Design the housing of a small vane pump that feeds farm chemicals to a spray disc.

- Datum: the shaft's axis and the housing's top face, under a 2.5 mm plate.
- Motor on the plate: 4,000 rpm, anticlockwise seen from above, 8 mm shaft, 16 mm pilot reaching 1.8 mm below the plate, four M4 threads 10 mm deep on a 34 mm radius at 45°.
- Lip seal 8 × 16 × 7.
- Rubber wheel: eight vanes, 42.6 mm across when free, 21.2 mm high.
- A flat steel plate, 2 mm thick, closes the underside, with an O-ring 44 × 2. M4 × 45 screws pass through everything.
- Inlet: hose of 10 mm bore, toward the tank. Outlet, opposite: a push-fit valve for a 12 mm stem, whose collet catches 15 mm behind the tip.
- Flow: 15 L/min.
- The next pump's axis is 96 mm away.
- 12,000 a year.

Farm chemicals and the moulded ports suggest glass-filled polypropylene, PP-GF30, with a pin in the mould for each port.

The chamber is about 40 mm across and 21 mm high, so the vanes are bent by 1.2 to 1.5 mm and their ends are lightly squeezed. On one side a cam narrows the radius by 2 mm. There the vanes fold and push the liquid out. I expect 4 cm³ a turn after slip, or 15 L/min at 3,750 rpm, to be tested. The cam's ramps lie across the ports, so a shut cell keeps its size. The roof's corner radius is only 0.8 mm, so that the rubber can follow it.

The height is 32 mm. With both plates it leaves the 45 mm screws 8.5 mm of thread in the motor. One 16 mm pocket takes the motor's pilot and the seal, and so centres both. The body is 62 mm in diameter and cored from above to walls of 2 to 3 mm. A 4 mm floor carries the O-ring's groove.

The model, in CadQuery:

```python
"""Pump body. Chamber open below, seal pocket above, a hose tail at the inlet and a push-fit stem at the outlet"""

import math
import cadquery as cq

BOTH = (1, -1)
MOULD_DRAFT = 1
PIN_DRAFT = 0.6
COVE, RIB_COVE = 1.2, 0.8  # inside corners of mouldings: between walls, and at the roots of ribs and bosses


def sin(degrees):
    return math.sin(math.radians(degrees))


def cos(degrees):
    return math.cos(math.radians(degrees))


def circle(radius, count, start=0):
    return [(radius * cos(start + k * 360 / count), radius * sin(start + k * 360 / count)) for k in range(count)]


PUMP_H = 32
PUMP_D = 62
PUMP_SCREWS = circle(34, 4, 45)
CHAMBER_D = 40
CHAMBER_H = 21
CAM_RISE = 2
PORT_Z = -24.5
PORT_END = 58
PUMP_SHAFT = 8
VALVE_STEM = 12
COLLET_AT = 15
LIP_SEAL = (16, 7)
PUMP_PILOT = 2
HOSE_BORE = 10


def level(z):
    """Workplane at a height: x across, y up the sheet."""
    return cq.Workplane("XY", origin=(0, 0, z))


def barb(start, end):
    """Half section (along, radius) of a hose tail, from its root to its tip."""
    s, r = math.copysign(1, end - start), HOSE_BORE / 2 + 0.5
    return [(start, 0), (start, r), (end - 14 * s, r), (end - 13.6 * s, r + 0.7), (end - 7 * s, r), (end - 6.6 * s, r + 0.7), (end, r - 0.2), (end, 0)]


def chamber_section(more):
    """Round about the shaft, and narrowed by a cam from the outlet to the inlet. The cam's ramps lie across the ports, so a shut cell keeps its size"""
    r, cam, corner = CHAMBER_D / 2 + more, CHAMBER_D / 2 - CAM_RISE + more, 4 + more
    wedge = math.degrees(math.acos(1 - CAM_RISE / (CHAMBER_D / 2))) / 2  # slope of a ramp
    ramp = 90 + wedge  # direction square to a ramp
    end = ramp - math.degrees(math.acos((cam - corner) / (r - corner)))  # where the rounded corner meets the circle
    middle = (ramp + end) / 2
    x, y = (r - corner) * cos(end), (r - corner) * sin(end)  # centre of the rounded corner
    return (
        level(-PUMP_H)
        .moveTo(cam * cos(ramp), cam * sin(ramp))
        .threePointArc((-cam, 0), (cam * cos(ramp), -cam * sin(ramp)))
        .lineTo(x + corner * cos(ramp), -y - corner * sin(ramp))
        .threePointArc((x + corner * cos(middle), -y - corner * sin(middle)), (r * cos(end), -r * sin(end)))
        .threePointArc((r, 0), (r * cos(end), r * sin(end)))
        .threePointArc((x + corner * cos(middle), y + corner * sin(middle)), (x + corner * cos(ramp), y + corner * sin(ramp)))
        .close()
    )


def pump_chamber():
    return chamber_section(0.15).extrude(CHAMBER_H, taper=MOULD_DRAFT)


def drum(height):
    """The round body and its screw bosses, up or down from the ports."""
    bosses = level(PORT_Z).pushPoints(PUMP_SCREWS).circle(11 / 2).extrude(height, taper=MOULD_DRAFT)
    return level(PORT_Z).circle(PUMP_D / 2).extrude(height, taper=MOULD_DRAFT).union(bosses)


roof, r = CHAMBER_H - PUMP_H, VALVE_STEM / 2
stem = [(24, 0), (24, r - 0.5), (PORT_END - COLLET_AT, r - 0.5), (PORT_END - COLLET_AT + 0.2, r), (PORT_END - 1.5, r), (PORT_END, r - 0.7), (PORT_END, 0)]

port_wall = (
    cq.Sketch()
    .polygon([(-6.6, -PUMP_H), (6.6, -PUMP_H), (6.2, PORT_Z + 6.3), (-6.2, PORT_Z + 6.3), (-6.6, -PUMP_H)])
    .vertices(">Y")
    .fillet(6)
)
coring = (
    cq.Workplane("XY")
    .circle((PUMP_D - 5) / 2)
    .extrude(4 - PUMP_H, taper=PIN_DRAFT)
    .cut(chamber_section(3).extrude(CHAMBER_H + 3, taper=MOULD_DRAFT))
    .cut(level(roof).circle(22 / 2).extrude(-roof, taper=MOULD_DRAFT))
    .cut(cq.Workplane("XZ").placeSketch(port_wall).extrude(PUMP_D, both=True))
    .edges()
    .filter(lambda e: e.BoundingBox().zmax < -1)
    .fillet(COVE)
)

body = drum(-PORT_Z).union(drum(-PUMP_H - PORT_Z)).cut(coring)
for s, port in zip(BOTH, (stem, barb(-24, -PORT_END))):
    body = body.union(cq.Workplane("YZ", origin=(0, 0, PORT_Z)).polyline(port).close().revolve(360, (0, 0), (1, 0)))
    body = body.cut(cq.Workplane("XZ", origin=(0, s * PORT_END, PORT_Z)).circle(8.4 / 2).extrude(s * (PORT_END - 14), taper=PIN_DRAFT))
body = (
    body.edges()
    .filter(lambda e: abs(e.Center().x) < r and abs(abs(e.Center().y) - PUMP_D / 2) < 1 and abs(e.Center().z - PORT_Z) < r)
    .fillet(COVE)
)
body = (
    body.cut(pump_chamber())
    .edges(cq.selectors.BoxSelector((-CHAMBER_D, -CHAMBER_D, roof - 0.1), (CHAMBER_D, CHAMBER_D, roof + 0.1), boundingbox=True))
    .fillet(RIB_COVE)  # small enough for the rubber vanes to follow
)

groove = (  # for an O-ring 44 x 2
    cq.Sketch()
    .polygon([(22, -PUMP_H), (24.7, -PUMP_H), (24.65, 1.6 - PUMP_H), (22.05, 1.6 - PUMP_H), (22, -PUMP_H)])
    .vertices(">Y")
    .fillet(0.3)
)
body = (
    body.cut(cq.Workplane("XZ").placeSketch(groove).revolve(360, (0, 0), (0, 1)))
    .cut(level(-PUMP_PILOT).circle(LIP_SEAL[0] / 2).extrude(PUMP_PILOT, taper=-MOULD_DRAFT))  # for the motor's pilot
    .cut(level(-PUMP_PILOT).circle(LIP_SEAL[0] / 2).extrude(-LIP_SEAL[1]))  # for a lip seal 8 x 16 x 7
    .cut(level(-LIP_SEAL[1]).circle((PUMP_SHAFT + 1) / 2).extrude(-5, taper=MOULD_DRAFT))
    .cut(cq.Workplane("XY").pushPoints(PUMP_SCREWS).circle(5.1 / 2).extrude(-PUMP_H, taper=PIN_DRAFT))
)

result = body
```
